- Lid for a motor speed controller on a quadcopter's arm. It keeps grass and fingers off the components.
- Datum: centre of the board's upper face; x toward the motor.
- Board: 31.4 × 13 mm. The lid is bonded to it.
- Power transistors, 0.9 mm high, lie in the middle.
- Solder joints, 2.8 mm across, are centred at x = ±13.6. They must stay open for hand soldering.
- A propeller turns 13 mm above the board.
- The board may reach 90 °C, and a failed transistor must not set the lid alight.
- Weight matters; strength hardly does.
- 2,000 a year.

Heat and fire choose the plastic: a flame-retardant PA6, moulded, which stands 90 °C and fills a thin wall.

The solder joints' inner edges lie at ±12.2 mm, so the lid runs from −12 to +12 mm and an iron can reach every joint. It has the board's full width of 13 mm. Walls are 0.5 mm, enough for a lid that carries no load.

The roof is 2 mm high and leaves 1.5 mm inside, 0.6 mm over the transistors. Next to the end away from the motor it dips by 0.25 mm. One corner at that end rises to 3.4 mm, still far below the propeller.

The motor end is closed, against what the propeller throws. The other end has a 0.5 mm wall too, from x = −12 to −11.5 mm at its foot and leaning in by 0.3 mm. Without it, grass could slide in through a gap 12 mm wide and 1.25 mm high, 2.9 mm in the raised corner. The solder joints lie outside it, so no wire has to pass through, and it needs no slide. The sides and this end lean in by 0.3 mm over the full height and the motor end by 1 mm, so the lid leaves the mould straight up, with no slides.

The model, in FreeCAD:

```python
"""ESC cover left."""

import FreeCAD as App
import Part
from FreeCAD import Vector

ESC_W = 13
COVER_FROM, COVER_TO, COVER_WALL = -12, 12, 0.5
COVER_H = 2.0
HUMP_H, HUMP_TOP, HUMP_FOOT = 1.4, (6.5, 3.9, 0.4), (12.5, 11, 5.5)  # length, width, radius of the corner
DIP_H, DIP_L, DIP_RAMP = 0.25, 3.5, 2.5  # the corner beside the hump lies lower


def cover_body(side, wall=0.0):
    """The ESC cover's outside, or with wall its room, which is open only toward the board. side: where the raised corner lies."""
    start, half, top = COVER_FROM + wall, ESC_W / 2 - wall, COVER_H - wall

    def level(begin, end, y, z):
        return Part.makePolygon([Vector(begin, -y, z), Vector(end, -y, z), Vector(end, y, z), Vector(begin, y, z), Vector(begin, -y, z)])

    def corner(size, inset, z):
        length, width, radius = size
        dx, dy = length - inset - radius, width - inset - radius
        center = Vector(COVER_FROM, side * ESC_W / 2, z)
        arcs = [
            Part.makeCircle(radius, center + Vector(x, y, 0), Vector(0, 0, 1), angle, angle + 90)
            for x, y, angle in ((dx, dy, 0), (-dx, dy, 90), (-dx, -dy, 180), (dx, -dy, 270))
        ]
        edges = []
        for arc, following in zip(arcs, arcs[1:] + arcs[:1]):
            edges += [arc, Part.makeLine(arc.Vertexes[-1].Point, following.Vertexes[0].Point)]
        return Part.Wire(edges)

    foot, crest = corner(HUMP_FOOT, wall / 4, top - DIP_H), corner(HUMP_TOP, wall / 4, top + HUMP_H)
    outline = [(start - 1, 0), (COVER_TO, 0), (COVER_TO, top), (COVER_FROM + DIP_L + DIP_RAMP, top), (COVER_FROM + DIP_L, top - DIP_H), (start - 1, top - DIP_H), (start - 1, 0)]
    profile = Part.Face(Part.makePolygon([Vector(x, -ESC_W, z) for x, z in outline]))
    body = profile.extrude(Vector(0, 2 * ESC_W, 0))
    body = body.fuse(Part.makeLoft([foot, crest], True, True)).removeSplitter()
    sides = Part.makeLoft([level(start, COVER_TO - wall, half, 0), level(start + 0.3, COVER_TO - wall - 1, half - 0.3, top + HUMP_H)], True, True)
    return body.common(sides).removeSplitter()


side = 1

result = cover_body(side).cut(cover_body(side, COVER_WALL)).removeSplitter()
Part.show(result)
```
